Datum: the robot's centre on the floor; x right, y forward.

- Top and rear flanks of a round cleaning robot, 350 mm across.
- Meets the chassis at height 24 from y −3 to −77, round a lip of radius 172.3 that rises to 27. Behind that the chassis's rim lies at radius 168, and the lifted mop comes up to 23.3 under the skirt. Six chassis towers end at height 60, at (±63, 116), (±164, −14) and (±104, −119), for 2.9 mm screws from below.
- A cover plate lies on it at height 75.8. Its 6 mm bosses reach down to 68 at (±88, 112), (±92, −5) and (±45, −135), and are screwed from below.
- A bumper wraps the front half and gives 3 mm. Its 2 mm top flange runs under the plate and has V-shaped holes for 4 mm pegs at (±164.3, 11). A tongue at its nose, 6 mm wide, reaches back to y 156 and runs in this part.
- A tank, its face 236 mm wide and up to height 63.6, slides out behind. Its latch, 60 mm wide behind y −151, hooks onto this part with a tooth that stands at y −148 and rises to 71.7.
- Keys under the cover plate, 69 mm wide and from y −33 to 10, reach down through this part.
- A lidar passes at (0, 75), 85 mm across.
- The blower exhausts to the right at y −53, height 53, through 15 × 12 mm. Its 42 mm neck stands at (112, −76), up to 71.8, and is held by this part.
- This part also keeps in place the mop lift's 9 mm journals at (±77, −101), height 65, and its levers, which end at x ±81.7; two wheel-drop switches at (±134.3, 38.5), up to 63.8; and a steel counterweight, 60 mm wide, from y 127 to 143, up to 68.
- 60,000 a year.

One ABS moulding makes the deck, 2 mm thick, and the skirt, 2.3 mm. In front the deck steps down to a ledge at height 73.4. With the plate at 75.8 this leaves a 2.4 mm gap, in which the bumper's flange slides without rattling much. The two pegs stand on the ledge, so the shell guides and stops the bumper by itself.

The right flank has five rows of four slots, each about 1.5 mm high and 14 long. They taper inward for the slide, to some 410 mm² in all against the blower's 180, so the air leaves at under half the speed. The left flank has the same grille. A slide on each side forms skirt and slots together.

Posts reach down 13.8 mm from the deck to the chassis towers. Cups, open at the top, take the plate's bosses, and their 2 mm floors carry the screw heads from below, so no screw shows. The sprue stands on the deck, where the plate hides it.

The part in build123d (millimetres):

```python
"""Upper shell."""

from functools import cache
from math import acos, atan2, cos, degrees, hypot, radians, sin, sqrt, tan
from build123d import *

DRAFT = 0.6
BOSS, PILOT, CLEAR, SCREW_LENGTH = 6.4, 2.3, 3.2, 9.5  # 2.9 mm thread-forming screws
FAR = 400  # beyond any piece
R = 175
SHELL_FOOT = 24
ROOF = 73.8
DECK_TOP = 75.8
PANEL_R, SEAM, BUMPER_TRAVEL = 169, 1.6, 3
SHELL_LEAN, SHELL_ROUND, LEDGE_R = 0.55, 1.6, 168.2
TURRET_Y = 75
TURRET_HOLE = 42.5
GRILLE_Y, GRILLE_PITCH, GRILLE_Z, GRILLE_STEP = (-94, -79, -63.5, -47.5, -31), 1.6, 37.5, 4.5
TANK_FACE, TANK_FACE_TOP, LATCH_HALF, LATCH_FRONT = 118, 63.6, 30, -151
HOUSING_LOW = 58
DROP_SWITCH = (134.3, 38.5)
TANK_HALF = 74.75
BAY_TOP = 69.5
LIFT_Y = -101
LIFT_Z = 65
FAN = (112, -76)
SHELL_SCREWS, TOWER_TOP = [(s * x, y) for x, y in ((63, 116), (164, -14), (104, -119)) for s in (1, -1)], 60
PANEL_SCREWS, PANEL_BOSS = [(s * x, y) for x, y in ((88, 112), (92, -5), (45, -135)) for s in (1, -1)], 68
BUMPER_PEG = (164.3, 11)
BUMPER_STEP = 161
TONGUE = (3, 159)
WEIGHT = (30, 127, 143, 43, 68)  # half width, y and z of the steel bar that keeps the caster down when the tank is full


def poly(*corners):
    """A face through corners (x, y) or (x, y, radius)."""
    points = [Vector(c[0], c[1]) for c in corners]
    runs = []
    for k, c in enumerate(corners):
        p, radius = points[k], c[2] if len(c) > 2 else 0
        if not radius:
            runs.append((p, None, p))
            continue
        a, b = (points[k - 1] - p).normalized(), (points[(k + 1) % len(points)] - p).normalized()
        half = acos(a.dot(b)) / 2
        back = radius / tan(half)
        runs.append((p + a * back, p + (a + b).normalized() * (radius / sin(half) - radius), p + b * back))
    edges = []
    for (start, middle, end), following in zip(runs, runs[1:] + runs[:1]):
        if middle is not None:
            edges.append(Edge.make_three_point_arc(start, middle, end))
        if (following[0] - end).length > 1e-6:
            edges.append(Edge.make_line(end, following[0]))
    face = Face(Wire(edges))
    return face if face.normal_at().Z > 0 else -face


def rect(x0, x1, y0, y1, r=0):
    return poly((x0, y0, r), (x1, y0, r), (x1, y1, r), (x0, y1, r))


def disc(r, x=0, y=0):
    return Face(Wire(Edge.make_circle(r, Plane((x, y, 0)))))


def polar(r, angle, x=0, y=0):
    return x + r * cos(radians(angle)), y + r * sin(radians(angle))


def hull(*circles):
    """The face that a band round the circles (x, y, r) encloses; they run anticlockwise."""
    normals = []
    for (x, y, r), (u, v, s) in zip(circles, circles[1:] + circles[:1]):
        normals.append(degrees(atan2(v - y, u - x) - acos((r - s) / hypot(u - x, v - y))))
    edges = []
    for k, (x, y, r) in enumerate(circles):
        u, v, s = circles[(k + 1) % len(circles)]
        turn = (normals[k] - normals[k - 1]) % 360
        edges.append(Edge.make_three_point_arc(*(polar(r, normals[k - 1] + turn * f, x, y) for f in (0, 0.5, 1))))
        edges.append(Edge.make_line(polar(r, normals[k], x, y), polar(s, normals[k], u, v)))
    return Face(Wire(edges))


def slot(a, b, r):
    return hull((*a, r), (*b, r))


def common(a, b):
    return a.intersect(b).faces()[0]


def prism(sketch, z0, z1, draft=DRAFT):
    """The sketch at z0, extruded to z1; it narrows that way by the draft."""
    sketch = sketch if sketch.normal_at().Z > 0 else -sketch
    solid = extrude(sketch, amount=abs(z1 - z0), taper=draft, mode=Mode.PRIVATE, clean=False).solids()[0]
    return Pos(0, 0, z0) * (solid if z1 > z0 else solid.mirror(Plane.XY))


def along_x(sketch, x0, x1, draft=0):
    """The same for a sketch in y and z."""
    return Plane.YZ * prism(sketch, x0, x1, draft)


def block(x0, x1, y0, y1, z0, z1):
    return Solid.make_box(x1 - x0, y1 - y0, z1 - z0, Plane((x0, y0, z0)))


def rod(at, d, z0, z1, draft=0):
    """A round boss or hole of diameter d at z0."""
    base, height = Plane((*at, z0), x_dir=(1, 0, 0), z_dir=(0, 0, z1 - z0)), abs(z1 - z0)
    return Solid.make_cone(d / 2, d / 2 - height * tan(radians(draft)), height, base) if draft else Solid.make_cylinder(d / 2, height, base)


def turned(*corners, at=(0, 0)):
    """A section (r, z) revolved about an upright axis."""
    return Pos(*at) * Rot(0, 0, -90) * revolve(Plane.XZ * poly(*corners), Axis.Z, mode=Mode.PRIVATE).solids()[0]


def within(solid, other):
    return solid.intersect(other).solids()


def both(*shapes):
    """The shapes and their mirror images on the other side."""
    return [s for shape in shapes for s in (shape, shape.mirror(Plane.YZ))]


def grow(*solids):
    add(list(solids))


def cut(*solids):
    add(list(solids), mode=Mode.SUBTRACT)


def posts(places, root, tip, back):
    """Screw posts from root to tip; a tall one is cored from the back of its wall."""
    way = 1 if tip > root else -1
    grow(*(rod(p, BOSS + 2 * abs(tip - root) * tan(radians(DRAFT)), root, tip, DRAFT) for p in places))
    cut(*(rod(p, PILOT, tip, back) for p in places))
    if abs(tip - back) > 14:
        core = abs(tip - back) - SCREW_LENGTH
        cut(*(rod(p, 3.4 + 2 * core * tan(radians(DRAFT)), back, tip - way * SCREW_LENGTH, DRAFT) for p in places))


def grille_slots():
    """Five rows of four slots on the right; the left side is the same."""
    slots = []
    for y0, y1 in zip(GRILLE_Y, GRILLE_Y[1:]):
        for row in range(5):
            z = GRILLE_Z + row * GRILLE_STEP
            slots.append(along_x(rect(y0 + 0.8, y1 - 0.8, z - GRILLE_PITCH / 2, z + GRILLE_PITCH / 2), sqrt(R**2 - y1**2) + 1, sqrt(171.5**2 - y0**2), DRAFT))
    return slots


def shell_openings():
    """What the bumper, the tank and the latch leave free of the upper shell."""
    front = prism(rect(-FAR, FAR, -SEAM - 0.5, FAR), SHELL_FOOT - 1, ROOF - 2.4)
    tank = prism(rect(-TANK_FACE - 0.9, TANK_FACE + 0.9, -FAR, -118), SHELL_FOOT - 1, TANK_FACE_TOP + 0.4)
    latch = prism(rect(-LATCH_HALF - 0.6, LATCH_HALF + 0.6, -FAR, LATCH_FRONT + 0.6, 6), TANK_FACE_TOP, DECK_TOP)
    return [front, tank, latch]


def peg_pocket(grown):
    """The room in which the eye round the bumper's V-shaped hole moves."""
    x, y = BUMPER_PEG
    return rect(x - 8 - grown, x + 2, y - 8 - grown, y + 9 + grown, 3 + grown)


def tongue_outline(grown, back=0):
    """The tongue at the bumper's nose, about which its ends swing aside."""
    radius, y = TONGUE
    return slot((0, y - back), (0, PANEL_R - radius), radius + grown)


@cache
def make_upper_shell():
    with BuildPart() as shell:
        grow(turned((0, ROOF), (R - 2.85, ROOF, 0.8), (R - 2.3, SHELL_FOOT), (R, SHELL_FOOT), (R - SHELL_LEAN, DECK_TOP, SHELL_ROUND), (0, DECK_TOP)))
        cut(*shell_openings())
        # in front the deck steps down to a ledge, on which the bumper slides
        ahead = block(-FAR, FAR, -SEAM, FAR, 60, 80)
        step = BUMPER_STEP
        cut(*within(turned((step, 60), (180, 60), (180, 80), (step, 80)), ahead))
        ledge = turned((step - 2.2, ROOF), (step - 2.1, ROOF - 2.4), (LEDGE_R, ROOF - 2.4), (LEDGE_R, ROOF - 0.4), (step, ROOF - 0.4), (step, ROOF))
        guide = lambda grown: tongue_outline(grown + 0.15, BUMPER_TRAVEL + 0.5)
        grow(*within(ledge, ahead), *both(prism(common(peg_pocket(2), disc(step - 0.5)), ROOF, ROOF - 2.4, 0)), prism(common(guide(2), disc(step - 0.5)), ROOF, ROOF - 2.4, 0))
        cut(*both(prism(peg_pocket(0), ROOF - 0.4, DECK_TOP, 0)), prism(guide(0), ROOF - 0.4, DECK_TOP, 0))
        grow(*both(rod(BUMPER_PEG, 4, ROOF - 0.4, DECK_TOP - 0.1)))
        cut(*both(*grille_slots()))
        cut(rod((0, TURRET_Y), 2 * TURRET_HOLE + 1, ROOF, DECK_TOP), prism(rect(-38, 38, -36, 13, 5), ROOF, DECK_TOP, 0))
        # catch of the tank latch, keepers of the lift shaft, seat of the blower
        grow(prism(rect(-14, 14, LATCH_FRONT + 0.7, LATCH_FRONT + 2.5), ROOF, 70.5))
        grow(*both(prism(rect(TANK_HALF + 0.9, TANK_HALF + 2.7, LIFT_Y - 8, LIFT_Y + 8), ROOF, BAY_TOP + 0.2)))
        grow(turned((21.2, ROOF), (21.3, 67), (22.5, 67), (22.6, ROOF), at=FAN))
        # keepers of the lift levers, the drop switches and the counterweight
        (x, y), (half, y0, y1, _, top) = DROP_SWITCH, WEIGHT
        grow(*both(prism(rect(82.1, 83.6, LIFT_Y - 4, LIFT_Y + 4), ROOF, LIFT_Z + 3), prism(rect(x - 0.7, x + 0.7, y - 3, y + 4), ROOF, HOUSING_LOW + 6.1)))
        grow(*both(prism(rect(half + 0.3, half + 1.8, y0, y1), ROOF, top - 4), prism(rect(half - 8, half + 1, (y0 + y1) / 2 - 0.7, (y0 + y1) / 2 + 0.7), ROOF, top + 0.3)))
        posts(SHELL_SCREWS[:2] + SHELL_SCREWS[4:], ROOF, TOWER_TOP, DECK_TOP)
        posts(SHELL_SCREWS[2:4], ROOF, TOWER_TOP, DECK_TOP)
        # cups that take the top panel's bosses
        grow(*(rod(p, 10.4, ROOF, PANEL_BOSS - 2, 1) for p in PANEL_SCREWS))
        cut(*(s for p in PANEL_SCREWS for s in (rod(p, 6.7, DECK_TOP, PANEL_BOSS, 1), rod(p, CLEAR, PANEL_BOSS - 2, PANEL_BOSS))))
    return shell.part


result = make_upper_shell()
```
